Please design the bracket that holds a standard servo in a robot leg and links it to the next joint. One design must serve hip and knee; we need 24 a year.

Datum: the servo's output axis, at the underside of its ears.
- Servo: case 40.4 × 20 mm, from 10.1 mm ahead of the axis to 30.3 mm behind it, and 26.7 mm deep below the ears. Ear holes are on 49.5 × 10 mm. A flat lead leaves the front end, and the servo slides in from above.
- A pivot pin, 6 mm seat, stands on the output axis behind the servo.
- A second axis crosses at right angles, 24 mm behind the datum and 7 mm below the ears. In the hip, a servo horn (four M3 on a 14 mm circle) bolts on at one side and a 6 mm pin sits opposite. In the knee, the shin bolts to the same pattern.

Keep within 30 mm along that second axis. Stall torque is 3.2 N m on either axis. Indoors, and as light as you can.

A channel bent from 1.5 mm 5052 surrounds the servo on three sides, which gives both pivots a wall to sit in at little weight. Plastic would creep under the pressed pins.

The walls are 27 mm apart outside, which leaves 2 mm beside the case. The back lies 1 mm below the servo. Four tabs, 9 mm long, turn inward to carry the ears. A notch 5 mm wide in the front pair lets the lead pass as the servo slides in.

Both walls have the full horn pattern and a 6 mm centre hole, so the same piece fits hip and knee. These holes, the pin's seat in the back and the 3.1 mm ear holes are drilled and reamed after bending, since bending errors would put the axes out of line.

The walls taper toward the back. A 16 mm port in each wall and a 14 mm window in the back save weight. Round reliefs of 1.5 mm end the cuts beside the tabs.

CAD program (CadQuery, mm):

```python
"""Servo cage. A channel round a standard servo. Its four tabs carry the ears; each wall has the horn's hole pattern, the back a seat for the idler pin."""

import cadquery as cq

COXA = 24  # swing axis to lift axis
SHEET = 1.5
M3_CLEAR = 3.4
SERVO_L = 40.4
SERVO_NOSE = 10.1
SERVO_MID = SERVO_NOSE - SERVO_L / 2
EAR_PITCH, EAR_ACROSS = 49.5, 10
EARS_X = [SERVO_MID + i * EAR_PITCH / 2 for i in (-1, 1)]
EAR_HOLES = [(x, j * EAR_ACROSS / 2) for x in EARS_X for j in (-1, 1)]
WINDOW_L = SERVO_L + 0.5
HORN_TOP = 16.6
HORN_CIRCLE = 14
HORN_HOLES = [(HORN_CIRCLE / 2, 0), (0, HORN_CIRCLE / 2), (-HORN_CIRCLE / 2, 0), (0, -HORN_CIRCLE / 2)]
PILOT = 6  # centres on the head of the horn's screw, or takes an idler pin
BEARING_FLANGE = 0.8
PIN_SHOULDER = 0.6  # stands out of the cage's wall
IDLER_GAP = PIN_SHOULDER + BEARING_FLANGE
CAGE_W, CAGE_BACK = 27, 29.2  # over the walls; back's outside below the ears
CAGE_BACK_X = (-28, 10)
CAGE_TAB_L, CAGE_TAB_GAP, CAGE_TAB_HOLE = 9, 1.5, 3.1  # close holes, which locate the ears' screws
LEAD_NOTCH_W, LEAD_NOTCH = 5, 1.8  # in the tabs at the nose: the flat lead passes as the servo slides in
CAGE_RELIEF = 1.5
CAGE_HOOD = 6  # the walls reach this far past the ears
CAGE_TAPER = 11  # the walls narrow toward the back
CAGE_WINDOW_D, CAGE_WINDOW_X = 14, -17  # in the back
CAGE_PORT_D, CAGE_PORT_AT = 16, (-4, -11)  # in each wall, well away from the tabs' roots
FORK = HORN_TOP + CAGE_BACK + IDLER_GAP  # between the thigh's plates
SERVO_OFF = FORK / 2 - HORN_TOP  # ears beside the leg's middle plane

wall, bend = (CAGE_W - SHEET) / 2, 2 * SHEET
x0, x1 = SERVO_MID - WINDOW_L / 2, SERVO_MID + WINDOW_L / 2


def channel(length):
    """A shallow channel along x, open at the top, with inside radii of one thickness."""
    outer = (
        cq.Workplane("XY")
        .box(length, CAGE_W, bend + 1, centered=(False, True, False))
        .edges("|X and <Z")
        .fillet(bend)
    )
    inner = (
        cq.Workplane("XY")
        .box(length, CAGE_W - 2 * SHEET, bend + 1, centered=(False, True, False))
        .edges("|X and <Z")
        .fillet(SHEET)
        .translate((0, 0, SHEET))
    )
    return outer.cut(inner)


walls = (
    cq.Workplane("XZ", origin=(0, -wall, 0))
    .moveTo(CAGE_BACK_X[0], bend - CAGE_BACK)
    .lineTo(CAGE_BACK_X[1], bend - CAGE_BACK)
    .lineTo(CAGE_BACK_X[1], 2 * bend - CAGE_BACK)
    .lineTo(x1 + CAGE_TAB_L, -CAGE_TAPER)
    .lineTo(x1 + CAGE_TAB_L, -bend)
    .lineTo(x1, -bend)
    .threePointArc((x1 - CAGE_RELIEF / 2, -bend - CAGE_RELIEF / 2), (x1 - CAGE_RELIEF, -bend))
    .lineTo(x1 - CAGE_RELIEF, CAGE_HOOD - bend)
    .tangentArcPoint((-bend, bend))
    .lineTo(x0 + CAGE_RELIEF + bend, CAGE_HOOD)
    .tangentArcPoint((-bend, -bend))
    .lineTo(x0 + CAGE_RELIEF, -bend)
    .threePointArc((x0 + CAGE_RELIEF / 2, -bend - CAGE_RELIEF / 2), (x0, -bend))
    .lineTo(x0 - CAGE_TAB_L, -bend)
    .lineTo(x0 - CAGE_TAB_L, -CAGE_TAPER)
    .lineTo(CAGE_BACK_X[0], 2 * bend - CAGE_BACK)
    .close()
    .pushPoints([CAGE_PORT_AT])
    .circle(CAGE_PORT_D / 2)
    .pushPoints([(-COXA, -SERVO_OFF)])
    .circle(PILOT / 2)
    .pushPoints([(x - COXA, z - SERVO_OFF) for x, z in HORN_HOLES])
    .circle(M3_CLEAR / 2)
    .extrude(SHEET / 2, both=True)
    .mirror("XZ", union=True)
)
cage = channel(CAGE_BACK_X[1] - CAGE_BACK_X[0]).translate((CAGE_BACK_X[0], 0, -CAGE_BACK)).union(walls)

gap = cq.Workplane("XY").box(CAGE_TAB_L, CAGE_TAB_GAP, 2 * SHEET, centered=(False, True, True))
tabs = channel(CAGE_TAB_L).rotate((0, 0, 0), (1, 0, 0), 180).cut(gap)
for x in (x0 - CAGE_TAB_L, x1):
    cage = cage.union(tabs.translate((x, 0, 0)))

lead_notch = (
    cq.Workplane("XY", origin=(x1, 0, 0))
    .rect(2 * LEAD_NOTCH, LEAD_NOTCH_W)
    .extrude(-SHEET)
    .edges("|Z")
    .fillet(0.8)
)
ear_holes = cq.Workplane("XY").pushPoints(EAR_HOLES).circle(CAGE_TAB_HOLE / 2).extrude(-SHEET)
pin_seat = cq.Workplane("XY", origin=(0, 0, -CAGE_BACK)).circle(PILOT / 2).extrude(bend)
window = cq.Workplane("XY", origin=(CAGE_WINDOW_X, 0, -CAGE_BACK)).circle(CAGE_WINDOW_D / 2).extrude(bend)

result = cage.cut(lead_notch).cut(ear_holes).cut(pin_seat).cut(window)
```
